Design the panel that carries a service robot's power and control units, facing a rear hatch.

Heights are from the floor, widths from the centre line. Four M4 threads in two posts wait at ±90 mm, at heights 350 and 620. Batteries slide out underneath, up to 330 high. Cables pass at 130 on the robot's left. Every unit's screw must lie within the hatch, ±118.

Units, width × height: two wheel drivers 84 × 60, converter 74 × 52, relay 40 × 48, two battery sockets 36 × 14, fuse block 44 × 60, voice module 56 × 44, receiver 32 × 24, battery guard 48 × 24, diode 28 × 20. Each has an M3 screw at either end, spaced its width plus 8. The controller board, 120 × 84, has M3 stand-offs on 110 × 74, plus one midway along each long side.

Everything weighs about 1 kg; the drivers get warm. 120 a year.

The units must be changeable from the hatch side alone, so nothing may need a nut behind. I tap the sheet: 28 M3 threads in 3 mm of metal, one diameter of engagement, enough for units of 200 g or less. Aluminium 5052-H32 spreads the drivers' heat and keeps the panel light. It stays flat, so it is laser-cut and tapped with no bends.

It measures 240 × 300 mm with 8 mm corners, from 335 to 635 mm above the floor. That clears the batteries by 5 mm and the side cables by 10 mm. Four 4.5 mm holes take the M4 screws into the posts.

The battery sockets go lowest, at 348 mm, next to the batteries' leads. The wheel drivers sit just above them, then fuses, relay and converter in one row, with the controller and the small units on top. The outermost unit screw is 107 mm from the centre line, inside the hatch.

CAD program (FreeCAD, mm):

```python
"""Electronics panel. Seen from behind, on the heights of the robot."""

import FreeCAD as App
import Part
from FreeCAD import Vector

MEDIUM = 3
PLATE = 5
CLEAR = {3: 3.4, 4: 4.5, 5: 5.5, 6: 6.6}
POST_X = 90
PANEL_W = 240
PANEL_ENDS = (335, 635)
PANEL_SCREW_Z = (350, 620)
MODULES = {"Wheel driver": ((84, 60, 24), [(-60, 394), (60, 394)]), "Converter": ((74, 52, 22), [(66, 466)]), "Drive relay": ((40, 48, 30), [(-12, 466)]),
           "Battery socket": ((36, 14, 16), [(-36, 348), (36, 348)]),
           "Fuse block": ((44, 60, 24), [(-77, 466)]), "Voice module": ((56, 44, 16), [(74, 572)]), "Remote receiver": ((32, 24, 10), [(54, 520)]),
           "Battery guard": ((48, 24, 18), [(0, 617)]), "Charge diode": ((28, 20, 14), [(-60, 617)])}  # body, and places seen from behind
MODULE_EAR = 8
CONTROLLER_AT = (-52, 556)
CONTROLLER_HOLES = (110, 74)


def grid(across, along):
    return [(i * across / 2, j * along / 2) for i in (-1, 1) for j in (-1, 1)]


def holes(shape, places, d, depth=2 * PLATE + 1):
    """Holes through a flange that lies on or under the plane."""
    return shape.cut([Part.makeCylinder(d / 2, depth, Vector(x, y, -depth / 2)) for x, y in places])


def both_sides(places):
    return [(side * x, y) for side in (1, -1) for x, y in places]


PANEL_SCREWS = both_sides([(POST_X, z) for z in PANEL_SCREW_Z])
CONTROLLER_SCREWS = grid(*CONTROLLER_HOLES) + [(0, side * CONTROLLER_HOLES[1] / 2) for side in (-1, 1)]
CONTROLLER_STANDOFFS = [(CONTROLLER_AT[0] + u, CONTROLLER_AT[1] + v) for u, v in CONTROLLER_SCREWS]


def ears(size, at=(0, 0)):
    return [(at[0] + side * (size[0] + MODULE_EAR) / 2, at[1]) for side in (-1, 1)]


MODULE_SCREWS = [p for size, places in MODULES.values() for at in places for p in ears(size, at)]

panel = Part.makeBox(PANEL_W, PANEL_ENDS[1] - PANEL_ENDS[0], MEDIUM, Vector(-PANEL_W / 2, PANEL_ENDS[0], 0))
panel = panel.makeFillet(8, [e for e in panel.Edges if e.BoundBox.ZLength > MEDIUM / 2])
panel = holes(panel, PANEL_SCREWS, CLEAR[4])
panel = holes(panel, MODULE_SCREWS + CONTROLLER_STANDOFFS, 3)

result = panel
Part.show(result)
```
